A strip of LEDs runs over the crown of each fender, and it needs a cover that lets the light out, hides the strip when it is off and continues the fender's surface.

All sizes are from the fender's own axis. The fender's outside has a radius of 109 mm. A channel, 35.5 mm wide at the surface and 34.4 mm at its floor, is sunk in it to 105.5 mm radius, and ends 37.8 mm above the axis on both sides. The LED strip lies in the middle of its floor, 8 mm wide and 1.1 mm thick.

Screws of 2.2 x 6.5 mm come from inside, vertically, at 70 mm fore and aft of the axis and 11.5 mm each side of the channel's middle. They pass a seat 1.7 mm thick, whose top is 76.5 mm above the axis, at the bottom of a round pocket 5.6 mm wide. No fixing may show outside.

Upside down, the vehicle rests on its fenders, 54 N on each. Expect sun, grit and kicks. 100,000 a year.

The cover has to pass light and survive kicks, so it is smoked polycarbonate: the tint hides the strip when it is dark. It is injection moulded, from a UV-stabilised grade, since plain polycarbonate yellows and turns brittle in the sun.

The band is 2 mm thick, from 107 to 109 mm radius, flush with the fender. That leaves 1.5 mm above the channel's floor, enough for the 1.1 mm strip. It is 35 mm wide at its outer face, with about 0.2 mm to each side of the channel, and 34.4 mm at its inner face. There the channel is 34.87 mm wide, which leaves about 0.2 mm to each side too. An inner face of 34.8 mm would have only 0.03 mm to each side. Two mouldings don't hold that: a pair that comes out 0.2 mm tighter would leave the band about 0.4 mm proud of the fender.

Its arc covers about 139 degrees. That is less than a half circle, so it comes straight out of the mould without slides. The four screw bosses stand vertically for the same reason, and meet the screws square.

Each boss has a blind hole of 1.8 mm, 5.2 mm deep, for 4.8 mm of screw. It stops about 0.8 mm under the outer face, so nothing shows. That thin spot may leave a faint mark, which the tint helps to hide.

CAD program (CadQuery, mm):

```python
"""Fender band.

x runs fore and aft, y along the fender's axis and z up. The axis lies at z = 5, and the channel's middle at y = 274.5.
"""

import cadquery as cq

DRAFT = 1
FENDER_R, FENDER_Z = 109, 5
BAND_Y0, BAND_Y1, BAND_END_Z, BAND_T = 257, 292, 43, 2
BAND_SCREWS = [(70, 263), (70, 286)]
BAND_SEAT_Z = 81.5


def pairs(places):
    """Each place and its mirror image, fore and aft."""
    return [(side * x, *rest) for x, *rest in places for side in (1, -1)]


def crown_ring(r0, r1, y0, y1, z, flare=0):
    """A strip of the fender's crown above z, wider by flare on each side at its outer radius."""
    ring = (
        cq.Workplane("XY", origin=(0, 0, FENDER_Z))
        .polyline([(r0, y0 + flare), (r1, y0), (r1, y1), (r0, y1 - flare)])
        .close()
        .revolve(360, (0, 0, 0), (0, 1, 0))
    )
    crown = cq.Workplane("XY", origin=(0, 280, z)).box(260, 100, 130 - z, centered=(True, True, False))
    return ring.intersect(crown)


def make_fender_band():
    band = crown_ring(FENDER_R - BAND_T, FENDER_R, BAND_Y0, BAND_Y1, BAND_END_Z, 0.3)  # its sides lean as the channel's do

    seats = cq.Workplane("XY", origin=(0, 0, BAND_SEAT_Z)).pushPoints(pairs(BAND_SCREWS))
    under_crown = cq.Workplane("XZ", origin=(0, 250, FENDER_Z)).circle(FENDER_R - 1).extrude(-50)
    bosses = seats.circle(2.4).extrude(92 - BAND_SEAT_Z, taper=-DRAFT).intersect(under_crown)
    holes = seats.circle(0.9).extrude(86.7 - BAND_SEAT_Z, combine=False)

    return band.union(bosses).cut(holes)


result = make_fender_band()
```
